The last shaft of a robot wrist turns the tool flange that holds a spray gun.

Measured from the wrist's centre toward the tool:
- A mitre gear with a 14 mm hexagon bore is pressed on. Its shim must bear against a shoulder at 32 mm, and the hexagon may start no nearer than 16 mm.
- Two angular contact bearings 7808 (40 × 52 × 7 mm each), back to back, from 46 to 60 mm. Their inner rings are clamped from the tool side.
- The tool flange slides over the shaft's 40 mm end and seats at 67 mm. Five M5 screws and one 6 mm dowel, equally spaced on a 22 mm circle, fix it.
- The surrounding bore is 50 mm.

Peak loads are 40 N m of torque and 80 N m of bending. The wrist is greased and sealed. Yearly need: 20.

Torque enters through a small gear and leaves through a wide flange, so the shaft grows toward the tool. The hexagon is 14.02 mm across flats, a press in the gear's bore, and at 40 N m it sees about 78 MPa. A 28 mm body behind it gives the shim its shoulder.

A collar of 43.5 mm stops the bearings' inner rings and stays well inside the 50 mm bore. From there a single 40.01 mm diameter runs to the end. It seats both bearings and then centres the flange, so the two share one axis. In bending it sees only 13 MPa.

The end face takes five M5 threads, 11 mm deep. At 8 kN each and a friction of 0.12 they hold about 53 N m, above the peak torque, and the dowel clocks the flange.

42CrMo4 suits the slim hexagon and the short threads. The shaft is turned, then the hexagon is milled.

The model, in CadQuery:

```python
"""Flange shaft."""

import math
import cadquery as cq

BORE, WIDTH = 40, 7  # angular contact bearing 7808, of a pair matched back to back
GRIP = 0.01  # the interference of a bearing's ring: about that of m5 on a journal
SEAT = BORE + GRIP
LEAD_IN = 0.5  # chamfer of seats and shaft ends
PRESS = 0.02
WRIST_HEX = 14
MITRE_FRONT = 16
MITRE_BACK = 32
NOSE_END = 60
NOSE_SEAT = NOSE_END - 2 * WIDTH
FLANGE_SEAT = 67
FLANGE_BOLTS = 22  # six places, the first takes a dowel


def make_flange_shaft():
    mitre, neck, collar, seat = 16 / 2, 28 / 2, 43.5 / 2, SEAT / 2
    shaft = (
        cq.Workplane("XZ")
        .polyline([
            (0, MITRE_FRONT),
            (mitre - LEAD_IN, MITRE_FRONT),
            (mitre, MITRE_FRONT + LEAD_IN),
            (mitre, MITRE_BACK),
            (neck - LEAD_IN, MITRE_BACK),
            (neck, MITRE_BACK + LEAD_IN),
            (neck, NOSE_SEAT - 4),
            (collar - LEAD_IN, NOSE_SEAT - 4),
            (collar, NOSE_SEAT - 4 + LEAD_IN),
            (collar, NOSE_SEAT - LEAD_IN),
            (collar - LEAD_IN, NOSE_SEAT),
            (seat, NOSE_SEAT),
            (seat, FLANGE_SEAT - LEAD_IN),
            (seat - LEAD_IN, FLANGE_SEAT),
            (0, FLANGE_SEAT),
        ])
        .close()
        .revolve(360, (0, 0), (0, 1))
    )

    flats = WRIST_HEX + PRESS
    around_hexagon = (
        cq.Workplane("XY", origin=(0, 0, MITRE_FRONT))
        .circle(flats)
        .polygon(6, 2 * flats / math.sqrt(3))
        .extrude(MITRE_BACK - MITRE_FRONT)
    )
    shaft = shaft.cut(around_hexagon)

    # Metric threads M5, drilled three pitches deeper
    size, pitch, depth = 5, 0.8, 11
    shaft = (
        shaft.faces(">Z").workplane(origin=(0, 0, FLANGE_SEAT))
        .polarArray(FLANGE_BOLTS / 2, 60, 240, 5)
        .cboreHole(size - pitch, size, depth, depth + 3 * pitch)
    )

    # Reamed blind hole, with the drill's point
    size, depth = 6, 7
    dowel_hole = (
        cq.Workplane("XZ", origin=(FLANGE_BOLTS / 2, 0, FLANGE_SEAT))
        .polyline([(0, 0), (size / 2, 0), (size / 2, -depth), (0, -depth - 0.3 * size)])
        .close()
        .revolve(360, (0, 0), (0, 1))
    )
    return shaft.cut(dowel_hole)


result = make_flange_shaft()
```
